A robot's head turns 90° each way on this part, and four cables of 2.5 to 3.5 mm pass up through it and twist with it.

Heights are from the upper bearing's top face. Two ball bearings, 40 x 52 x 7, fill 0 to -7 and -29 to -36 mm. The sleeve enters from above, and the lower bearing is pressed on from below. From 0 to +4.8 mm it passes a 48 mm hole in a plate. An acetal gear wheel sits at +14 to +24 mm, bore 40, with a 4.8 mm turntable on it. Four M4 screws at (±8, ±31.5) mm hold both from above. The driving pinion's teeth come within 39 mm of the axis from +13 mm up. A ring magnet, bore 40, fills -39 to -43 mm.

Someone may push the head with 75 N, 430 mm above the datum. Drive torque peaks at 4 N m. Sixty a year.

Everything sits round one axis, so I turn it from 6061-T6, from both ends.

The push makes 32 N m at the bearings. In a 40 mm tube with a 30 mm bore that is only about 8 MPa, so the bore can be generous, and four cables twist in it freely.

A 74 mm flange, 6 mm thick, carries the wheel. It is wide enough for the four M4 threads and stays 2 mm clear of the pinion's teeth. Above it a 40 mm spigot centres wheel and turntable, so the screws need not.

Below the flange a 43.5 mm step passes the plate and bears on the upper inner ring. A circlip groove at -36 mm secures the lower one. The bearing seats are a light press fit. Between them the sleeve is 0.2 mm thinner, and the tail is slightly smaller, so the bearings are forced only over their seats. The tail also carries the magnet.

The part in build123d (millimetres):

```python
"""Pan sleeve. Its z is measured from the floor: the upper bearing's top face, the datum above, lies at TOP_Z = 1070."""

import math
from build123d import *

PLATE = 4.76
LEAD_IN = 0.5
JOURNAL_GRIP = 0.01
SHAFT_PLAY = 0.02
SIDES = (1, -1)  # the two sides of the axis, in x and in y
B6001 = (12, 28, 8, 17.1)
B6802 = (15, 24, 5, 17.9)
B6808 = (40, 52, 7, 47.4)
TOP_Z = 1070
SHAFT_D = 16
RELIEF = 0.2
HOUSING_L = 36
SLEEVE_BORE, SLEEVE_BOTTOM, SLEEVE_STEP, SLEEVE_FLANGE, CLIP_40 = 30, 1025, 43.5, (74, 6), (37.5, 1.85, 1.75)
GEAR_Z = 1084
GEAR_W = 10
GEAR_SCREWS = (16, 63)
TURNTABLE_Z = GEAR_Z + GEAR_W
DOWN = (Align.CENTER, Align.CENTER, Align.MAX)


def grid(w, h, x=0, y=0):
    return [(x + i * w / 2, y + j * h / 2) for j in SIDES for i in SIDES]


def tan(angle):
    return math.tan(math.radians(angle))


def bores(d, depth, places, point=False):
    """Holes that run down from these places, with a drill's point if blind."""
    with BuildPart(mode=Mode.PRIVATE) as hole:
        Cylinder(d / 2, depth, align=DOWN)
        if point:
            with Locations((0, 0, -depth)):
                Cone(0, d / 2, d / 2 / tan(59), align=DOWN)
    return [place * hole.part for place in places]


def turned(outline):
    """A solid of revolution about z from its half section, (radius, height) corner by corner."""
    with BuildPart(mode=Mode.PRIVATE) as body:
        with BuildSketch(Plane.XZ):
            Polygon(*outline, align=None)
        revolve(axis=Axis.Z)
    return body.part


def journal(r, z, way):
    """The lead-in at a shaft's end z, met going along way."""
    return [(r - LEAD_IN, z), (r, z + way * LEAD_IN)][::way]


SHAFT_R, SHAFT_JOURNAL, TILT_JOURNAL, PAN_JOURNAL = SHAFT_D / 2 - SHAFT_PLAY, *[(bearing[0] + JOURNAL_GRIP) / 2 for bearing in (B6001, B6802, B6808)]
SLEEVE_RELIEF = (TOP_Z - HOUSING_L + B6808[2] + 1, TOP_Z - B6808[2] - 1)
FLANGE_BOTTOM, SLEEVE_SPIGOT, CLIP_Z = GEAR_Z - SLEEVE_FLANGE[1], TURNTABLE_Z + PLATE - 1, TOP_Z - HOUSING_L
SLEEVE_OUTLINE = [*journal(PAN_JOURNAL - SHAFT_PLAY, SLEEVE_BOTTOM, 1), (PAN_JOURNAL - SHAFT_PLAY, CLIP_Z - 1), (PAN_JOURNAL, CLIP_Z - 0.2), (PAN_JOURNAL, TOP_Z), (SLEEVE_STEP / 2, TOP_Z), (SLEEVE_STEP / 2, FLANGE_BOTTOM), (SLEEVE_FLANGE[0] / 2, FLANGE_BOTTOM),
                  (SLEEVE_FLANGE[0] / 2, GEAR_Z), (B6808[0] / 2 - SHAFT_PLAY, GEAR_Z), *journal(B6808[0] / 2 - SHAFT_PLAY, SLEEVE_SPIGOT, -1)]


def shaft(outline, bore=0):
    return turned([(bore / 2, outline[0][1]), *outline, (bore / 2, outline[-1][1])])


def clip_groove(clip, top):
    return turned([(clip[0] / 2, top), (clip[0], top), (clip[0], top - clip[1]), (clip[0] / 2, top - clip[1])])


def relief(bearing, low, high):
    return clip_groove((bearing[0] - RELIEF, high - low), high)


with BuildPart() as sleeve:
    add(shaft(SLEEVE_OUTLINE, SLEEVE_BORE))
    add([clip_groove(CLIP_40, CLIP_Z), relief(B6808, *SLEEVE_RELIEF)], mode=Mode.SUBTRACT)
    add(bores(4, SLEEVE_FLANGE[1], [Pos(x, y, GEAR_Z) for x, y in grid(*GEAR_SCREWS)]), mode=Mode.SUBTRACT)

result = sleeve.part
```
